A robot arm's shoulder stands on this part, which a lift carries up and down. The datum is the shoulder's vertical axis; x points to the lift column.

- Above: a joint housing with a 78 mm flange, four M4 on a 69 mm circle at 45°.
- Below: an actuator of 78 mm diameter with the same four M4 as threads. Its 53 mm nose passes up into the housing and centres it.
- The lift's bracket, 20 mm wide, supports it from below from x = 42 mm on. Two M6 screws come up at x = 47.5 and 61.5 mm, and two 4 mm pins stand 5 mm proud at x = 54.5, y = ±6 mm.
- Covers: two M3 from above at x = 54, y = ±17 mm; three M3 radially at 115°, 180° and 245°, 4.8 mm below the plate's top, through bosses that reach in to 43 mm radius.
- Load: 11 N m tipping it away from the column, or 9 N m sideways.
- Room: 53 mm radius, 74 mm toward the column.
- Any arm must fit any lift. 96 a year.

Threads, more than strength, set the thickness. The M6 screws need about one and a half diameters in aluminium, and the radial M3 screws enter the edge, so I take 9.53 mm 6061 plate. Bending is mild: beside the middle hole 32 mm of width remain, and 9 N m gives about 19 MPa there.

The arm tips about the bracket's end, 20 mm from the far M6 screw, which therefore sees about 0.5 kN. Sideways it tips over the bracket's 10 mm half width, which puts about 0.45 kN in each screw. Both are light for M6.

The outline is a half round of 43 mm radius that backs the whole joint flange and tapers toward the column to 24 mm. The middle hole is 53.6 mm: the actuator's nose centres the housing directly, so the plate only has to clear it. The four M4 screws pass through and clamp housing, plate and actuator together.

The plate is laser-cut, its small holes drilled and tapped. One pin hole is reamed 0.03 mm over its pin; the other is milled as a slot, 4.03 mm wide and 4.3 mm long in y. Both are held to position within 0.04 mm. With the same in the bracket, the spacing of pins and holes can differ by 0.08 mm, and two round holes take up only 0.03 mm of that. The slot gives its pin 0.15 mm either way in y, so any arm fits any lift, and its width still keeps the arm from turning.

The model, in build123d:

```python
"""Shoulder shelf."""

import math
from build123d import *

def both(half, about=0):
    return about - half, about + half


def grid(us, vs):
    return [(u, v) for u in us for v in vs]


def polar(radius, angles, about=(0, 0)):
    return [(about[0] + radius * math.cos(math.radians(a)), about[1] + radius * math.sin(math.radians(a))) for a in angles]


def bolt_circle(diameter, count, first=0, about=(0, 0)):
    return polar(diameter / 2, [first + k * 360 / count for k in range(count)], about)


THICK_PLATE = 9.53
CLEAR = {2: 2.4, 2.5: 2.9, 3: 3.4, 4: 4.5, 5: 5.5, 6: 6.6, 8: 9, 10: 11}
DOWEL = (4, 10)
DOWEL_SLIP = DOWEL[0] + 0.03
DOWEL_SLOT = DOWEL[0] + 0.3  # length of the slot that takes up the pins' spacing
NECK_SCREWS = bolt_circle(69, 4, 45)
ACTUATOR_D = 53
SHELF = THICK_PLATE
COLLAR_SCREW_ANGLES = (115, 180, 245)
COLLAR_SCREW_Z = -SHELF / 2
SHELF_R = 43
CAP_SCREWS = grid([54], both(17))
SHELF_SCREWS, SHELF_DOWELS = grid((47.5, 61.5), [0]), grid([54.5], both(6))
CUT = Mode.SUBTRACT
UP = (0, 0, 1)
RIGHT = (1, 0, 0)
REAR = (0, 1, 0)
WAYS = {"x": RIGHT, "y": REAR, "z": UP}


def square_to(axis, level):
    """The sketch plane at that level: (x, y) square to z, (x, z) square to y, (y, z) square to x."""
    return {"x": Plane.YZ.offset(level), "y": Plane.XZ.offset(-level), "z": Plane.XY.offset(level)}[axis]


def boss(d, span, at=((0, 0),), axis="z", mode=Mode.ADD):
    with BuildSketch(square_to(axis, min(span))) as sketch:
        with Locations(*at):
            Circle(d / 2)
    extrude(sketch.sketch, max(span) - min(span), dir=WAYS[axis], mode=mode)


def holes(d, span, at=((0, 0),), axis="z"):
    boss(d, span, at, axis, CUT)


def oblong(length, width, span, at=((0, 0),), axis="z", turn=0, mode=CUT):
    with BuildSketch(square_to(axis, min(span))) as sketch:
        with Locations(*at):
            SlotOverall(length, width, rotation=turn)
    extrude(sketch.sketch, max(span) - min(span), dir=WAYS[axis], mode=mode)


def shield(z, r, tail):
    """A half round about the origin that runs on along +x through the half widths of tail."""
    with BuildSketch(Plane.XY.offset(z)) as sketch:
        with BuildLine():
            ThreePointArc((0, r), (-r, 0), (0, -r))
            Polyline((0, -r), *[(x, -w) for x, w in tail], *reversed(tail), (0, r))
        make_face()
    return sketch.sketch


def radial(d, radii, z, angles, mode=CUT):
    for angle in angles:
        way = Vector(*polar(1, [angle])[0])
        with BuildSketch(Plane(way * radii[0] + Vector(0, 0, z), z_dir=way)) as sketch:
            Circle(d / 2)
        extrude(sketch.sketch, radii[1] - radii[0], dir=way, mode=mode)


with BuildPart() as shelf:
    extrude(shield(-SHELF, SHELF_R, [(22, 38), (60, 22), (71, 12)]), SHELF)
    holes(ACTUATOR_D + 0.6, (-SHELF, 0))
    holes(CLEAR[4], (-SHELF, 0), NECK_SCREWS)
    holes(6, (-SHELF, 0), SHELF_SCREWS)
    holes(DOWEL_SLIP, (-SHELF, 0), SHELF_DOWELS[:1])
    oblong(DOWEL_SLOT, DOWEL_SLIP, (-SHELF, 0), SHELF_DOWELS[1:], turn=90)  # long in y, toward the other pin
    holes(3, (-SHELF, 0), CAP_SCREWS)
    radial(3, (SHELF_R - 7, SHELF_R + 1), COLLAR_SCREW_Z, COLLAR_SCREW_ANGLES)

result = shelf.part
```
